A bellows suction cup of 50 Shore A rubber needs an end piece, under 15 g, that joins it to a gripper washed daily; 40,000 are needed a year. Measured from the cup's flat neck face, 22 mm across, a 9.5 mm bore runs 5.5 mm deep into a 14.5 mm chamber, which opens into the hollow cup at 11 mm; on the other side, coaxial and at most 12 mm away, lies the flat 22 mm face of a G1/4 port (ISO 228-1, 12 mm deep, countersunk to 13.5 mm at most), sealed by a 12 x 1.5 mm O-ring. The cup must stay on under a 50 N pull yet come off by hand, air at 0.6 bar vacuum needs a 5.5 mm passage, and a common hand tool, reaching in through the cup's 21 mm throats, tightens the joint to 4 N m.

A 10.5 mm spigot stretches the bore by 10% to seal it. Behind it a 12.5 mm barb catches the ledge (about 50 N wet, untested), with a 20° lead-in from an 8.6 mm tip that pilots the bore. The spigot is 7 mm long against 5.5 mm of bore, so the dragged rubber clears the barb. The barb's end takes a 6 mm hexagon key, and two flats a 17 mm spanner.

The 19 mm collar bears on the neck. Its recess, 1.2 mm deep, squeezes the O-ring by 20% before metal seats on metal. An 11.2 mm relief clears the port's 11.45 mm crests, so the collar can seat.

Brass would weigh about 24 g; aluminium 6061-T4 weighs 8 g, and nickel plating protects it in washing. At this volume a headed blank with collar, hexagon socket and recess saves most of the chips of bar turning. The thread is rolled, and the lathe finishes the barb, relief and 6 mm air bore.

The part in CadQuery (millimetres):

```python
"""Fitting. Barb with a hexagon socket, spigot, collar with the O-ring's recess, relief and G1/4 thread, round one air bore."""

import math
import cadquery as cq

THREAD_D = 13.157  # ISO 228-1 G1/4 A, for the gripper's port; its turns are drawn plain
THREAD_PITCH = 1.337
THREAD_L = 10  # from the collar's seat to the end; five turns engage, and are tightened to 4 N m
THREAD_CHAMFER = 1
RELIEF_D = 11.2  # under the port's crests (11.445), so that the collar seats and squeezes the O-ring
RELIEF_W = 1.5  # takes away the unfinished first turn of the rolled thread
RELIEF_LIFT = 0.2  # the relief starts just clear of the seat; this step lies in the port's countersink
SHANK_D = THREAD_D - 0.65 * THREAD_PITCH  # blank of the rolled thread; in the recess it backs the O-ring against the vacuum
COLLAR_D = 19
COLLAR_H = 5
COLLAR_CHAMFER = 0.9
FLATS = 17  # two flats for a 17 mm spanner, while the cup is off
RECESS_D = 15.7  # the O-ring fills it to 83%
RECESS_DEPTH = 1.2  # the port's face squeezes the O-ring by 20%
AIR_BORE = 6
BORE_CHAMFER = 0.5
SOCKET_AF = 6.1  # ISO 4762 socket for a 6 mm hexagon key, which reaches it straight through the fitted cup
SOCKET_DEPTH = 8
SOCKET_MOUTH_D = 7.2  # countersink that leads the key in
SPIGOT_D = 10.5  # stretches the neck's bore by 10%, which seals it
SPIGOT_L = 7  # longer than the neck's bore, so that the dragged ledge clears the barb and springs in behind it
SPIGOT_ROOT_R = 0.5
BARB_D = 12.5  # goes in with 20 N wet or 80 N dry, and holds about 50 N even when wet; untested
BARB_L = 6
BARB_LAND = 0.6
BARB_ANGLE = 20  # lead-in; its tip is smaller than the neck's bore, and pilots it
EDGE_BREAK = 0.2  # on the barb and under the collar, so that neither cuts the rubber
TOP_Z = COLLAR_H + THREAD_L
RECESS_Z = COLLAR_H - RECESS_DEPTH
RELIEF_Z = COLLAR_H + RELIEF_LIFT
THREAD_Z = RELIEF_Z + RELIEF_W
TIP_Z = -SPIGOT_L - BARB_L
TIP_D = BARB_D - 2 * (BARB_L - BARB_LAND) * math.tan(math.radians(BARB_ANGLE))

body = (
    cq.Workplane("XZ")
    .moveTo(0, TIP_Z)
    .lineTo(TIP_D / 2, TIP_Z)
    .lineTo(BARB_D / 2, -SPIGOT_L - BARB_LAND)
    .lineTo(BARB_D / 2, -SPIGOT_L - EDGE_BREAK)
    .tangentArcPoint((-EDGE_BREAK, EDGE_BREAK))
    .lineTo(SPIGOT_D / 2, -SPIGOT_L)
    .lineTo(SPIGOT_D / 2, -SPIGOT_ROOT_R)
    .tangentArcPoint((SPIGOT_ROOT_R, SPIGOT_ROOT_R))
    .lineTo(COLLAR_D / 2 - EDGE_BREAK, 0)
    .tangentArcPoint((EDGE_BREAK, EDGE_BREAK))
    .lineTo(COLLAR_D / 2, COLLAR_H - COLLAR_CHAMFER)
    .lineTo(COLLAR_D / 2 - COLLAR_CHAMFER, COLLAR_H)
    .lineTo(RECESS_D / 2, COLLAR_H)
    .lineTo(RECESS_D / 2, RECESS_Z)
    .lineTo(SHANK_D / 2, RECESS_Z)
    .lineTo(SHANK_D / 2, RELIEF_Z)
    .lineTo(RELIEF_D / 2, RELIEF_Z)
    .lineTo(RELIEF_D / 2, THREAD_Z)
    .lineTo(SHANK_D / 2, THREAD_Z)
    .lineTo(THREAD_D / 2, THREAD_Z + (THREAD_D - SHANK_D) / 2)
    .lineTo(THREAD_D / 2, TOP_Z - THREAD_CHAMFER)
    .lineTo(THREAD_D / 2 - THREAD_CHAMFER, TOP_Z)
    .lineTo(0, TOP_Z)
    .close()
    .revolve(360, (0, 0, 0), (0, 1, 0))
)

# spanner flats
flats = (
    cq.Workplane("XY")
    .rarray(1, FLATS + COLLAR_D, 1, 2)
    .rect(COLLAR_D, COLLAR_D)
    .extrude(COLLAR_H)
)

# socket
socket = (
    cq.Workplane("XY", origin=(0, 0, TIP_Z))
    .polygon(6, SOCKET_AF / math.cos(math.radians(30)))
    .extrude(SOCKET_DEPTH)
)

fitting = (
    body.cut(flats)
    .cut(socket)
    # air bore
    .faces("<Z").workplane(origin=(0, 0, 0))
    .cskHole(AIR_BORE, SOCKET_MOUTH_D, 90)
    .faces(">Z").edges(cq.selectors.RadiusNthSelector(0))
    .chamfer(BORE_CHAMFER)
)

result = fitting
```
